- Holds a drone's battery socket on a low leg of its ball cage, where a hand can reach it.
- Datum: the leg's centre line, 10.5 mm back from its end; X toward that end, Z out of the ball.
- Leg: 6.5 wide, 6 deep, on an arc of 132 mm radius. Its inner face swells by 0.8 mm round x = -1.5. An M2 screw crosses it at z = -0.65 and may be longer here.
- Socket: XT60E, body 15.5 × 8.2 × 16 mm, ears 27 mm wide and 2.5 thick, two screws 20.5 mm apart. The plug adds 8 mm in front.
- Nothing may stand out beyond the leg's outer face.
- Load: plugging by hand many times a day; allow 50 N each way.
- 40 a year.

The leg already has a cross screw, so the holder shares it and needs no hole of its own in the cage. A channel, 18 mm long with 1.7 mm side walls, straddles the leg from inside the ball and stops short of its outer face. An M2 × 10 screw passes through both walls and the leg.

The base has a relief for the leg's swell, or the holder would rock on it. That leaves only 0.8 mm of base there, its thinnest spot, so the 50 N pull has to be tested.

The socket's ears are screwed to two posts, 5 mm deep, so each screw takes 25 N. The socket's middle lies 11 mm inside the leg's and is turned 15° further in, which keeps plug and fingers clear of the curving leg.

It is PA12 from powder, printed on end so that the posts bend along the layers.

The part in CadQuery (millimetres):

```python
"""Socket holder."""

import math
import cadquery as cq

TAPPING_CLEAR = 2.4
TAPPING_PILOT = 1.7
SET_CLEAR = 2.1
SET_PILOT = 1.7
SEAT_PLAY = 0.1  # between a printed saddle and its strut
PRINT_PLAY = 0.2
LEAD_IN = 0.5
CAGE_D = 270
STRUT_W = 6.5
STRUT_H = 6
LINK_H = 4.5
LINK_PITCH = 21
LINK_ROOF = 1.4
SWELL_PROUD = 0.8
CAGE_R = (CAGE_D - STRUT_H) / 2
LINK_DROP = LINK_ROOF + (LINK_H - STRUT_H) / 2  # of a link's middle under the strut's
XT60_W = 15.5
XT60_H = 8.2
XT60_L = 16
XT60_EARS, XT60_EAR_T, XT60_SCREWS = 27, 2.5, 20.5  # XT60E panel socket
HOLDER_L = 18
HOLDER_WALL = 1.7
HOLDER_POST = 5
RELIEF_L, RELIEF_BACK = 12, 12  # room for the leg's swell, and its middle from the seam
XT60_ALONG, XT60_DROP, XT60_TILT = 1, 11, 15  # the socket's middle, from the holder's screw

XT60_IN_HOLDER = cq.Location((XT60_ALONG, 0, -XT60_DROP), (0, XT60_TILT, 0))


def along_strut(section, length, middle=0):
    """A section on the YZ plane, carried along a strut's arc, half of the length to each side of the middle."""
    start = math.degrees((middle - length / 2) / CAGE_R)
    return (
        cq.Workplane("YZ")
        .placeSketch(section)
        .revolve(math.degrees(length / CAGE_R), (0, -CAGE_R), (1, -CAGE_R))
        .rotate((0, 0, -CAGE_R), (0, 1, -CAGE_R), start)
    )


def make_socket_holder():
    """Straddles a low leg and shares its cross screw; the power socket's ears are screwed to its two posts."""
    half, face = STRUT_W / 2 + SEAT_PLAY, XT60_L / 2 - XT60_EAR_T
    rise, spread = XT60_H / 2, XT60_EARS / 2 - LEAD_IN

    height = STRUT_H + HOLDER_WALL - LINK_DROP
    outside = (
        cq.Sketch()
        .push([(0, -STRUT_H / 2 - HOLDER_WALL + height / 2)])
        .rect(2 * (half + HOLDER_WALL), height)
        .reset()
        .vertices()
        .fillet(0.8)
        .reset()
    )

    flank = [
        (half, -STRUT_H / 2),
        (half, STRUT_H / 2 - LINK_DROP - LEAD_IN),
        (half + 2 * LEAD_IN, STRUT_H / 2 - LINK_DROP + LEAD_IN),
    ]
    channel = cq.Sketch().polygon([*flank, *[(-x, z) for x, z in reversed(flank)], flank[0]])

    depth = STRUT_H / 2 + SWELL_PROUD + SEAT_PLAY
    relief = cq.Sketch().push([(0, -depth / 2)]).rect(2 * half, depth).reset()

    side = [(spread, -rise), (spread, rise), (half + HOLDER_WALL - PRINT_PLAY, XT60_DROP - 1)]
    posts = (
        cq.Sketch()
        .polygon([*side, *[(-x, y) for x, y in reversed(side)], side[0]])
        .vertices("<Y")
        .fillet(2)
        .reset()
        .rect(XT60_W + PRINT_PLAY, XT60_H + PRINT_PLAY, mode="s")
    )

    ears = cq.Workplane(cq.Plane(XT60_IN_HOLDER * cq.Location(cq.Plane.named("YZ", (face, 0, 0)))))
    cross_screw = cq.Workplane("ZX", origin=(0, half + HOLDER_WALL, -LINK_DROP))

    return (
        along_strut(outside, HOLDER_L)
        .union(ears.placeSketch(posts).extrude(-HOLDER_POST))
        .cut(along_strut(channel, 2 * HOLDER_L))
        .cut(along_strut(relief, RELIEF_L, LINK_PITCH / 2 - RELIEF_BACK))
        .copyWorkplane(ears)
        .pushPoints([(XT60_SCREWS / 2, 0), (-XT60_SCREWS / 2, 0)])
        .cskHole(TAPPING_PILOT, TAPPING_CLEAR, 90, HOLDER_POST + 1)
        .copyWorkplane(cross_screw)
        .pushPoints([(0, 0)])
        .cskHole(SET_PILOT, SET_CLEAR, 90)
    )


result = make_socket_holder()
```
